Housing for a router's controller, carried inside its moving beam.
- Room: a bay 163 mm wide between two braces. Taking the upper 30 mm tube's axis as datum, it may reach 19 mm forward, where a strut plate crosses the bay, and from 15 to 105 mm down, where the lower tube begins; the rear is open.
- Fixing: only to the left brace, 18 mm thick, which has 5.5 mm holes at 24 mm back, 56 down and 47 back, 76 down.
- Board: 100 x 80 x 1.6 mm, holes on 92 x 72 mm, with a memory card at its rear edge that fingers must reach. It gives off about 10 W.
- Lid: carries a 40 mm fan that reaches 16 mm below the rim. It must come off with the tube in place, though no screwdriver fits under the tube.
- Motor leads enter from left and right and get tugged; the left ones come through a window in the brace, which at 59 mm down runs from 2 mm forward to 17 mm back. The 24 V lead and the carriage's leads enter too.
- Wood dust, up to 30 °C.
- 1,000 a year.

The fan and the board set the size. Side by side they need about 120 mm of depth, so the box is 128 x 130 mm. At 33 mm high it leaves nearly 15 mm under the fan for air. The air leaves through nine slots in the floor beneath the board. The bolt holes are set so that the box slopes 12 degrees to the rear.

It hangs on the left brace by a rib 8 mm thick with two M5 lock nuts let into it. That leaves 27 mm on the right for leads to bend. Each side's leads cross a saddle with a cable-tie tunnel, so a tug stops there and not at the plugs.

No driver reaches the front edge, so the lid hooks into two slots in that wall and takes screws only in the two rear posts. A notch in the rear wall lets finger and thumb reach the card.

It is PLA with 2.4 mm walls, printed on its floor.

CAD program (CadQuery, mm):

```python
"""Case.

The origin is the front left corner of its floor: x runs to the right, y forward and z up from the floor.
CASE and CASE_BOLTS are places in the machine, where the upper tube's axis lies at y = 0, z = 194.
"""

import math
import cadquery as cq

CLEAR = {2: 2.4, 3: 3.4, 5: 5.5, 8: 8.4}  # clearance holes
NUT = {2: (4, 1.6, 1.6), 5: (8, 4.7, 6.2), 8: (13, 6.8, 9.2)}  # ISO 4032 for M2, else ISO 7040: across flats, hexagon's height, whole height
NUT_PLAY = 0.3
PILOT = {2.9: 2.3, 3.5: 2.8}  # for thread-forming screws
TIE_W, TIE_T, TIE_DEPTH, TIE_CORNER = 2.5, 1, 3, 1.4  # a cable tie, and how deep it passes under a surface
CONDUIT = 13
TIES = {"Harness tie": (CONDUIT, CONDUIT), "Cord tie": (10.6, 6.4), "Lead tie": (7.4, 5.6)}  # width and height of the bundle
BRACE_T = 18
BRACE_PITCH = 256
BRACE_XS = [k * BRACE_PITCH for k in range(-2, 3)]
CASE_BOLTS = [(-24, 138), (-47, 118)]
CASE_W = 128
CASE_L = 130
CASE_H = 33
CASE_WALL = 2.4
CASE_POST = 8
CASE_RIB, CASE_TILT = 8, 12
LID_HOOK_XS, LID_HOOK_W, LID_CATCH, LID_PLAY = (24, 104), 12, 1.5, 0.2
LEADS_Y, LEADS_Z, SADDLE_L = -14.5, 11.4, 8.5  # the sides' leads come in over a saddle
CASE = cq.Location((BRACE_XS[-1] + BRACE_T / 2 + CASE_RIB, 9, 122), (1, 0, 0), CASE_TILT)
BOARD_AT = (64, -87, 8.5)
BOARD_HOLES = (92, 72)
CARD_NOTCH_W, CARD_NOTCH_H, CARD_NOTCH_DEPTH = 22, 18, 8
POWER_SOCKET = (26, -34)


def seat(point, way, across):
    """A place at point, with its z along way and its x along across."""
    return cq.Location(cq.Plane(origin=point, xDir=across, normal=way))


def block(x, y, z):
    """A box between two values of x, y and z."""
    size = [abs(b - a) for a, b in (x, y, z)]
    return cq.Workplane(origin=(sum(x) / 2, sum(y) / 2, sum(z) / 2)).box(*size)


def bolt_hole(at, d, length, grip, pocket):
    """Clearance hole, with a hexagon pocket behind the nut.

    at: under the head; grip: from there to the nut
    """
    plane, flats = cq.Plane(at), NUT[d][0] + NUT_PLAY
    nut = cq.Workplane(plane).workplane(offset=-grip - pocket).polygon(6, 2 * flats / math.sqrt(3)).extrude(pocket)
    return cq.Workplane(plane).circle(CLEAR[d] / 2).extrude(-length - 1).union(nut)


def tie_tunnel(name, at):
    """Room for the loop of a cable tie around cables that run along x."""
    wide, high = TIES[name]
    thick = TIE_T + 1
    outer = cq.Workplane().box(TIE_W + 1, wide + 2 * thick, high + TIE_DEPTH + 2 * thick).edges("|X").fillet(TIE_CORNER + thick)
    inner = cq.Workplane().box(TIE_W + 1, wide, high + TIE_DEPTH).edges("|X").fillet(TIE_CORNER)
    return outer.cut(inner).translate((0, 0, (high - TIE_DEPTH) / 2)).translate(at)


CASE_FIXING = [CASE.inverse * seat((BRACE_XS[-1] - BRACE_T / 2, y, z), (-1, 0, 0), (0, 0, 1)) for y, z in CASE_BOLTS]
LID_SCREWS = [(x, CASE_POST / 2 + 1 - CASE_L) for x in (CASE_POST / 2 + 1, CASE_W - CASE_POST / 2 - 1)]
LEAD_TIES = [(x, LEADS_Y, LEADS_Z) for x in (2 * CASE_WALL, CASE_W - 2 * CASE_WALL)]


def lid_barb(play):
    """The lid's front edge lies under the upper tube, where no driver reaches: it hooks into the wall."""
    root = -CASE_WALL - LID_PLAY
    return [(root, -2.5), (root + LID_CATCH, -2.5 - LID_CATCH), (root + LID_CATCH, -4.5 - play), (root, -4.5 - LID_CATCH - play)]


wall, (bx, by, bz) = CASE_WALL, BOARD_AT
part = block((0, CASE_W), (-CASE_L, 0), (0, CASE_H)).edges("|Z").fillet(3)
part = part.cut(block((wall, CASE_W - wall), (wall - CASE_L, -wall), (wall, CASE_H)))

part = part.union(cq.Workplane(origin=(0, 0, wall)).pushPoints(LID_SCREWS).circle(CASE_POST / 2).extrude(CASE_H - wall))
part = part.cut(cq.Workplane(origin=(0, 0, CASE_H)).pushPoints(LID_SCREWS).circle(PILOT[2.9] / 2).extrude(-11))

part = part.union(cq.Workplane(origin=(bx, by, wall)).rarray(*BOARD_HOLES, 2, 2).circle(7 / 2).extrude(bz - wall))
part = part.cut(cq.Workplane(origin=(bx, by, 0)).rarray(*BOARD_HOLES, 2, 2).circle(PILOT[2.9] / 2).extrude(bz))

part = part.union(block((-CASE_RIB, 0), (CASE_FIXING[1].toTuple()[0][1] - 8, -3), (0, CASE_H - 2)))
for place in CASE_FIXING:
    part = part.cut(bolt_hole(place, 5, 30, BRACE_T + 4, pocket=CASE_RIB))

for k, x, tie in zip((1, -1), (0, CASE_W), LEAD_TIES):  # a window and a saddle for each side's leads
    part = (
        part.cut(block((x - k * CASE_RIB, x + k * wall), (LEADS_Y - 4.5, LEADS_Y + 4.5), (LEADS_Z, LEADS_Z + 10)))
        .union(block((x + k * wall, x + k * SADDLE_L), (LEADS_Y - 7.5, LEADS_Y + 7.5), (wall, LEADS_Z)))
        .cut(tie_tunnel("Lead tie", tie))
    )

barb = [(y + LID_PLAY, z + CASE_H) for y, z in lid_barb(LID_PLAY)]
for x in LID_HOOK_XS:
    part = part.cut(cq.Workplane("YZ", origin=(x, 0, 0)).polyline(barb).close().extrude(LID_HOOK_W / 2 + 0.5, both=True))

part = part.cut(block((0, wall), (-91, -81), (CASE_H - 9, CASE_H)))  # the carriage's leads
part = part.cut(block((bx + POWER_SOCKET[0] - 5, bx + POWER_SOCKET[0] + 5), (-CASE_L, wall - CASE_L), (bz + 3, bz + 11)))  # the 24 V lead

notch = [(CARD_NOTCH_W / 2, 0), (CARD_NOTCH_W / 2, CARD_NOTCH_H - 6), (CARD_NOTCH_W / 2 - 6, CARD_NOTCH_H)]  # finger and thumb reach the memory card
part = part.cut(
    cq.Workplane("XZ", origin=(bx, CARD_NOTCH_DEPTH - CASE_L, 0))
    .polyline(notch + [(-x, z) for x, z in notch[::-1]])
    .close()
    .extrude(CARD_NOTCH_DEPTH)
)

part = part.cut(cq.Workplane(origin=(bx, by - 10, 0)).rarray(8, 1, 9, 1).rect(3, 30).extrude(wall))  # air leaves under the board

result = part
```
